Two opposed actuator strands, each 0.15 mm thick and pulling up to 2.5 N at about 110 °C, swing a robot's leg 15° either way, and this part turns with the leg and keeps both at a lever of about 2.6 mm. Heights are from the board: the fixed post is 2.46 mm thick and has a 3.6 mm flange whose top lies at 0.4 mm; the leg's round foot, 3.9 mm across, rests at 0.7 mm; the leg overhangs from 3.25 mm up; and the strands arrive from behind at 1.5 and 2.45 mm. Ahead of the axis a metal saddle fills the space from 0.7 mm up, its rear edges on the axis plane, 2.0 to 2.3 mm to each side. The leg's weight must also turn easily on the flange. Twelve a year.

Only the rear half of a drum is needed, because the strands arrive from behind and the saddle fills the front. The part is turned in PPSU, which bears the hot strands, and its front half is then milled away above the floor. The two cut ends rest on the saddle's edges, and the strands themselves hold them there, so nothing has to fasten it.

The drum is 5.7 mm across with two grooves 0.35 mm deep. A strand's centre runs at 5.85 / 2 − 0.35 = 2.575 mm at every angle, so the lever stays constant.

A full floor 0.3 mm thick fills the gap between flange and foot and serves as the thrust washer. Its 2.8 mm hole clears the post. The 4 mm inside takes the leg's foot, and the top ends at 3.1 mm, 0.15 below the leg.

The model, in build123d:

```python
"""Hip roller. Half a grooved drum, whose two ends bear on the saddle. Its floor is the hip's thrust washer, and clears the post. z = 0 is the top of the post's flange, 0.4 mm above the board."""

from build123d import *

LINK_BOTTOM = 1
FLANGE_H = 0.4
GROOVE_W, GROOVE_FLARE = 0.5, 0.1
ROLLER_D, ROLLER_BORE, ROLLER_TOP, ROLLER_DEPTH = 5.7, 4, 3.1, 0.35  # both strands leave it behind the leg's round foot
HIGH, LOW = 1, -1  # the side of its leg that a swing wire runs to; wires that cross are never of one level
ROLLER_GROOVES = {HIGH: 2.45, LOW: 1.5}
COPPER_T = 0.3
SADDLE_HOLE = 2.8
SADDLE_BOTTOM = LINK_BOTTOM - COPPER_T
UP = (Align.CENTER, Align.CENTER, Align.MIN)


def groove_section(d, depth):
    """A wire groove with flared sides, about its middle."""
    with BuildSketch() as groove:
        Polygon((d / 2 - depth, -GROOVE_W / 2), (d / 2, -GROOVE_W / 2 - GROOVE_FLARE), (d / 2, GROOVE_W / 2 + GROOVE_FLARE), (d / 2 - depth, GROOVE_W / 2), align=None)
    return groove.sketch


groove, height = groove_section(ROLLER_D, ROLLER_DEPTH), ROLLER_TOP - FLANGE_H
with BuildPart() as roller:
    Cylinder(ROLLER_D / 2, height, align=UP)
    with BuildSketch(Plane.XZ):
        with Locations(*[(0, z - FLANGE_H) for z in ROLLER_GROOVES.values()]):
            add(groove)
    revolve(axis=Axis.Z, mode=Mode.SUBTRACT)
    with BuildSketch(Plane.XY.offset(SADDLE_BOTTOM - FLANGE_H)):
        Circle(ROLLER_BORE / 2)
        Rectangle(ROLLER_D, 2 * ROLLER_D, align=(Align.MIN, Align.CENTER))
    extrude(amount=height, mode=Mode.SUBTRACT)
    Hole(SADDLE_HOLE / 2)

result = roller.part
```
